Forty times a year we need a removable end for the motor can of an underwater crawler, tight at 0.4 MPa outside pressure and in a vacuum test on the bench. The can is 101.6 mm outside; from its end face inward it has a 95 mm mouth 14.5 mm deep with four radial M5 clearance holes at 7.5 mm, then a seal bore of 92 mm from 19 to 39 mm, while the motor's 48 mm tail comes to 19 mm from the end face and widens to 57 mm at 37 mm. An M16x1.5 cable penetrator, 20 mm across flats, enters on the axis, and an M12x1.5 test plug with a 17 mm head beside it, both with threads 10 mm long and O-rings under their heads.

The cap must seal, locate and make room for the motor, so it is a hollow plug turned from 6061-T6 bar and anodised.

Its 38 mm spigot has a 94.8 mm pilot, tapped for the radial screws, and a 91.9 mm land with two 3.5 mm O-rings at 24 and 32 mm. The rings pass the mouth without touching the screw holes. A 66 mm hollow clears the motor and leaves 17 mm behind its tail for the leads to turn.

The end wall is 12 mm thick to hold the 10 mm threads. Pressure alone gives 1.24 · 0.4 · (33/12)² = 3.8 MPa in a wall without holes, and about twice that, 7.5 MPa, at the edge of the penetrator's hole; the alloy yields at some 240 MPa. The test plug stands 24 mm off the axis, so its head clears the penetrator's hexagon by 4 mm and its thread stays within the hollow.

The model, in CadQuery:

```python
"""Can cap."""

import cadquery as cq

PITCH = {3: 0.5, 4: 0.7, 5: 0.8, 6: 1, 8: 1.25, 10: 1.5, 12: 1.75}
GROOVE = {3.5: (4.8, 2.8), 2.5: (3.3, 2)}  # O-ring cord: groove width, depth below the bore
SEAL_PLAY = 0.1  # H8/f7 spigots
END_SCREW = 7.5
PILOT_L = 14
SEAL_GROOVES = (24, 32)
SPIGOT_L = 38
LEAD_IN = 0.5
POD_D = 101.6
CAN_BORE = 92
CAN_MOUTH = 95
CAN_CAP_T, CAN_HOLLOW, TEST_PLUG_X = 10, 66, 24


def ring_groove(bore, z, cord):
    """An O-ring groove in a spigot, centred on z."""
    width, depth = GROOVE[cord]
    return (
        cq.Workplane("XY", origin=(0, 0, z - width / 2))
        .circle(bore / 2)
        .circle(bore / 2 - depth)
        .extrude(width)
    )


def tapped(d, z, m, depth):
    """Blind threads, drilled three pitches deeper."""
    mouth = cq.Workplane("YZ", origin=(d / 2 + 0.2, 0, z))
    thread = mouth.circle(m / 2).extrude(-(depth + 0.2))
    drill = mouth.circle(round(m - PITCH[m], 1) / 2).extrude(-(depth + 3 * PITCH[m] + 0.2))
    return thread.union(drill)


# The pilot takes the screws, the land below it carries the O-rings
pilot, land = CAN_MOUTH - 2 * SEAL_PLAY, CAN_BORE - SEAL_PLAY

cap = (
    cq.Workplane("XZ")
    .polyline([
        (0, CAN_CAP_T),
        (POD_D / 2 - 1, CAN_CAP_T),
        (POD_D / 2, CAN_CAP_T - 1),
        (POD_D / 2, LEAD_IN),
        (POD_D / 2 - LEAD_IN, 0),
        (pilot / 2, 0),
        (pilot / 2, -PILOT_L + LEAD_IN),
        (pilot / 2 - LEAD_IN, -PILOT_L),
        (land / 2, -PILOT_L),
        (land / 2, -SPIGOT_L + 1),
        (land / 2 - 1, -SPIGOT_L),
        (CAN_HOLLOW / 2 + LEAD_IN, -SPIGOT_L),
        (CAN_HOLLOW / 2, -SPIGOT_L + LEAD_IN),
        (CAN_HOLLOW / 2, -2),
        (0, -2),
    ])
    .close()
    .revolve(360, (0, 0, 0), (0, 1, 0))
)

for depth in SEAL_GROOVES:
    cap = cap.cut(ring_groove(CAN_BORE, -depth, 3.5))

end_screw = tapped(pilot, -END_SCREW, 5, 9)
for angle in (45, 135, 225, 315):
    cap = cap.cut(end_screw.rotate((0, 0, 0), (0, 0, 1), angle))

cap = (
    cap.copyWorkplane(cq.Workplane("XY", origin=(0, 0, CAN_CAP_T)))
    .pushPoints([(0, 0)])
    .hole(16, CAN_CAP_T + 2)
    .pushPoints([(TEST_PLUG_X, 0)])
    .hole(12, CAN_CAP_T + 2)
)

result = cap
```
